Under a drone, a camera gimbal hangs from a horizontal plate. Two upright carrier plates, front and rear, hold the gimbal's rollers, and their inner faces must stay 60 apart and parallel. Please design the piece that joins both carriers to the plate; it is used twice, 60 to the left and right of the middle.

Measure from the plate's underside and the midplane between the carriers. The plate has 3.2 holes 14 ahead of and behind the midplane. Each carrier has a 3.2 hole 4 below the plate. Screws come from above and from the outer faces of the carriers, where nuts could not be held inside.

The rolling yoke sweeps a radius of 160 about an axis 162.5 below the plate, in the middle of the aircraft. About 3 kg hangs on the pair, and landings multiply that by four. 300 a year.

Three plates meet at right angles, and none of the screws can have a nut. A solid bar with threads in it does the whole job, so I use 8 mm square aluminium bar, sawn and faced to 60. Its length sets the carriers' spacing and its squared ends keep them parallel. The flat top lies against the plate, so the bar can't turn as the end screws are tightened.

Half the section is 4, which puts the end threads on the carriers' holes. They are M3, 8 deep in a 10.5 hole, and stop short of the two M3 cross holes at 14 from the middle.

The yoke leaves about 12.6 mm of height at the bar's inner side, so 8 clears it. In a hard landing each bar carries 60 N, 30 at an end, 16 outside its cross hole. That is 0.48 N m on the drilled section, about 9 MPa.

CAD program (CadQuery, mm):

```python
"""Carrier beam. It lies along x, under z = 0."""

import cadquery as cq

SIDES = (-1, 1)
M3 = 3
TAP_DEPTH, DRILL_DEPTH = 8, 10.5
CARRIER_GAP = 60
BEAM = 8
BEAM_SCREW_Y = 14


def section(points):
    """A half section in the XZ plane, to be revolved."""
    return cq.Workplane("XZ").polyline(points).close()


def tapped_hole(d=M3, pitch=0.5, thread=TAP_DEPTH, depth=DRILL_DEPTH):
    """A blind tapped hole from z = 0 downward."""
    core = (d - pitch) / 2
    return section(
        [(0, 0), (d / 2, 0), (d / 2, -thread), (core, -thread), (core, -depth), (0, -depth - 0.6 * core)]
    ).revolve(360, (0, 0, 0), (0, 1, 0))


def facing(at, way):
    """The place of a screw or nut that bears at this point and is reached from this way."""
    return cq.Location(cq.Plane(origin=at, normal=way))


beam = (
    cq.Workplane("XY")
    .rect(CARRIER_GAP, BEAM)
    .extrude(-BEAM)
    .pushPoints([(side * BEAM_SCREW_Y, 0) for side in SIDES])
    .hole(M3)
)
for side in SIDES:
    place = facing((side * CARRIER_GAP / 2, 0, -BEAM / 2), (side, 0, 0))
    beam = beam.cut(cq.Workplane(obj=tapped_hole().val().moved(place)))

result = beam
```
